Behind each steel ramp of a small combat robot sits a support that carries rams back into the front wall. Two are needed a year. Datum: x from the support's middle, y rearward from the front axle, z from the ground.

- Floor plate top: z 4.5. A 3 mm screw comes up at y -43.
- Front wall face: y -37.5, up to the lid's underside at z 35. A 3.5 mm screw comes forward through it at z 19.75. Two ribs on the wall, 10.3 mm apart, 2 mm deep and 22 mm high, keep the support upright.
- Ramp: its underside rises rearward at 40° from y -76.1, z 4.5 to y -39.8, z 35. A 3.5 mm screw enters square to it at y -57.1, z 20.5.
- Load: up to 9 N upward at the ramp's lip at y -84, and full-speed rams by a 1.35 kg robot.

The ramp needs broad backing that gives a little in a ram and does not crack. Polyethylene suits that and holds thread-forming screws. The profile is milled from sheet in one setting, and the pilots are drilled in a jig.

At 10 mm thick, the block slides between the ribs with 0.3 mm of play. Its sloping face follows the ramp at 40° from the lid's height down to y -68. There it ends in an upright nose 6.8 mm high, because running on to the floor would make a thin edge that carries little.

The three screws come from three directions, so their pilots must not meet. The floor pilot is 11.5 mm deep and ends at z 16. The wall pilot's lower side is at z 18.4, which leaves 2.4 mm between them. The ramp's pilot is 10.5 mm deep and ends ahead of both.

CAD program (build123d, mm):

```python
"""Wedge block."""

import math
from build123d import *

PILOT_3 = 2.3
PILOT_35 = 2.7
PILOT_DEPTH = 11.5
BLOCK_PILOT_DEPTH = 10.5
GROUND_GAP = 3
FLOOR_T, LID_T = 1.5, 1.5
FLOOR_TOP = GROUND_GAP + FLOOR_T
RAIL_H = 32
TOP = FLOOR_TOP + RAIL_H
LID_Z = TOP - LID_T
INNER_H = LID_Z - FLOOR_TOP
FRONT_Y = -37.5
WEDGE_T = 2
LIP_Y = -84
LIP_Z = 0.5
FRONT_SLOPE = 40
WEDGE_SCREW_Z = 22
BLOCK_T, BLOCK_NOSE_Y, BLOCK_SCREW_Y = 10, -68, -43  # wedge blocks
MID_Z = FLOOR_TOP + INNER_H / 2


def sin(degrees):
    return math.sin(math.radians(degrees))


def cos(degrees):
    return math.cos(math.radians(degrees))


def tan(degrees):
    return math.tan(math.radians(degrees))


def facing(point, way):
    """A place whose z axis points that way: out of a hole, or toward a screw's head."""
    return Plane(origin=point, z_dir=way).location


FRONT_NORMAL = Vector(0, -sin(FRONT_SLOPE), cos(FRONT_SLOPE))


def wedge_face_y(z, under=0):
    """Where the wedge's front facet, or a plane that far under it, passes a height."""
    return LIP_Y + (z - LIP_Z) / tan(FRONT_SLOPE) + under / sin(FRONT_SLOPE)


WEDGE_SCREW = Vector(0, wedge_face_y(WEDGE_SCREW_Z), WEDGE_SCREW_Z)
BLOCK_NOSE_Z = LIP_Z + (BLOCK_NOSE_Y - wedge_face_y(LIP_Z, WEDGE_T)) * tan(FRONT_SLOPE)
BLOCK_PROFILE = ((BLOCK_NOSE_Y, FLOOR_TOP), (FRONT_Y, FLOOR_TOP), (FRONT_Y, LID_Z), (wedge_face_y(LID_Z, WEDGE_T), LID_Z), (BLOCK_NOSE_Y, BLOCK_NOSE_Z))

with BuildPart() as block:
    with BuildSketch(Plane.YZ):
        Polygon(*BLOCK_PROFILE, align=None)
    extrude(amount=BLOCK_T / 2, both=True)
    with Locations(facing(WEDGE_SCREW - FRONT_NORMAL * WEDGE_T, FRONT_NORMAL), facing((0, FRONT_Y, MID_Z), (0, 1, 0))):
        Hole(PILOT_35 / 2, BLOCK_PILOT_DEPTH)
    with Locations(facing((0, BLOCK_SCREW_Y, FLOOR_TOP), (0, 0, -1))):
        Hole(PILOT_3 / 2, PILOT_DEPTH)

result = block.part
```
